An indoor service robot of about 33 kg drives on two bought wheels, each carried directly on a gearmotor's output shaft. This part joins wheel and shaft. Distances run outward from the shaft's shoulder.

- Shaft: 12 mm diameter, 27 long, with a 4 × 4 × 20 parallel key from 4 to 24 and an M5 thread in its end.
- End washer: 17 mm outside, 3 thick; it must hold the part against the shoulder.
- Wheel: 28 mm bore in a 5 mm web whose inner face lies at 21; four 5.5 mm holes on a 48 mm circle; 112 mm free inside the rim.
- The wheel must come off outward while this part stays on the shaft.
- Torque: up to 8 N m, both ways.
- Radial load: up to 170 N at 24, if the whole robot rests on its two wheels.
- Dry indoor use; 200 a year.

The wheel needs a true seat and a keyed bore on one axis, so I turn the hub from 6061-T6 bar, ream the bore and broach the keyway.

It is 28 long on a 27 mm shaft, so the end washer clamps the hub and not the shaft's end. A 62 mm flange, 8 thick, puts its outer face at 21, where the web seats. Four M5 threads go right through it, with 4.5 mm of metal outside each. The wheel's screws therefore come out from outside and leave the hub in place. Beyond the flange, a 27.95 mm register centres the 28 mm bore.

The key is the tightest spot. 8 N m at 6 mm radius is 1,330 N. On 1.5 × 16 mm of straight key flank that makes 56 MPa, well below the alloy's yield of about 275 MPa, so steel is not needed.

The part in CadQuery (millimetres):

```python
"""Wheel hub."""

import cadquery as cq

AXLE_D = 12
KEY_W = 4
HUB_D = 28
HUB_L = 28
HUB_FLANGE = 62
HUB_PCD = 48
HUB_FACE = 21
KEYWAY_TO = 7.8

HUB_SECTION = [(AXLE_D / 2, 0), (HUB_D / 2, 0), (HUB_D / 2, HUB_FACE - 8), (HUB_FLANGE / 2, HUB_FACE - 8), (HUB_FLANGE / 2, HUB_FACE), (HUB_D / 2 - 0.025, HUB_FACE), (HUB_D / 2 - 0.025, HUB_L), (AXLE_D / 2, HUB_L)]

hub = (
    cq.Workplane("XZ")
    .polyline(HUB_SECTION)
    .close()
    .revolve(360, (0, 0, 0), (0, 1, 0))
)
hub = hub.faces("<Z or >Z").edges("%CIRCLE").chamfer(0.5)
hub = hub.edges("%CIRCLE").edges(cq.selectors.RadiusNthSelector(-1)).chamfer(0.5)

keyway = cq.Workplane("XY").box(KEYWAY_TO, KEY_W, HUB_L, centered=(False, True, False))  # keyway DIN 6885
holes = cq.Workplane("XY").polarArray(HUB_PCD / 2, 45, 360, 4).circle(2.5).extrude(HUB_L)

result = hub.cut(keyway).cut(holes)
```
